Between the base and the body of a delivery robot runs an open slot for a sensor. Three supports inside it carry the whole body; please design the support.

It stands on a 4 mm steel plate and carries a 6 mm aluminium floor, 72 mm higher. Both have a 9 mm hole on the support's axis, for an M8 x 20 screw from outside. Directly under the floor lies a 2 mm plastic rim with a 25 mm hole, which the support passes.

Seen from above, the three stand at (0, −140), (−160, 110) and (160, 110) mm. Body and payload weigh up to 45 kg. A guest may lean on top with 250 N and pull forward with 100 N, 670 mm above the plate. The worst support then takes about 570 N in compression. Indoors, 1,800 a year.

Strength hardly matters here: 570 N on a 24 mm round with an 8 mm thread in it is 570 / 402 = 1.4 MPa. What counts is a broad, square seat at each end, so that the body stands upright and does not rock.

The 25 mm hole in the rim sets the diameter. At 24 mm the post passes with 0.5 mm all round and still gives the floor a wide face. Round bar in 6061-T6 is sawn, then faced, chamfered and tapped on a lathe from each end, and anodised. Facing fixes the 72 mm length, which must agree between the three posts.

Both ends are the same, so it cannot be fitted upside down. The M8 threads are 18 mm deep. The screws enter 16 mm through the steel plate and 14 mm through the floor, so neither bottoms. The 1 mm chamfers help the post into the rim.

The part in FreeCAD (millimetres):

```python
"""Slot post."""

import FreeCAD as App
import Part
from FreeCAD import Vector

RIM_Z = 300
RIM_WALL = 2
PLATE = 4
UPPER_Z = 226
UPPER_TOP = UPPER_Z + PLATE
SLOT_POST_D = 25
FLOOR_Z = RIM_Z + RIM_WALL
PITCH = {3: 0.5, 4: 0.7, 5: 0.8, 6: 1, 8: 1.25}
UP = Vector(0, 0, 1)
DOWN = Vector(0, 0, -1)


def tapped(at, way, d, depth):
    """A blind thread: its major diameter, the tap drill's run-out of three pitches, and the drill's point."""
    core, end = (d - PITCH[d]) / 2, depth + 3 * PITCH[d]
    thread = Part.makeCylinder(d / 2, depth, at, way)
    drill = Part.makeCylinder(core, end, at, way)
    point = Part.makeCone(core, 0, 0.6 * core, at + way * end, way)
    return thread.multiFuse([drill, point]).removeSplitter()


height = FLOOR_Z - UPPER_TOP
post = Part.makeCylinder(SLOT_POST_D / 2 - 0.5, height)
post = post.makeChamfer(1, [e for e in post.Edges if isinstance(e.Curve, Part.Circle)])
post = post.cut(tapped(Vector(0, 0, 0), UP, 8, 18))
post = post.cut(tapped(Vector(0, 0, height), DOWN, 8, 18))

result = post
Part.show(result)
```
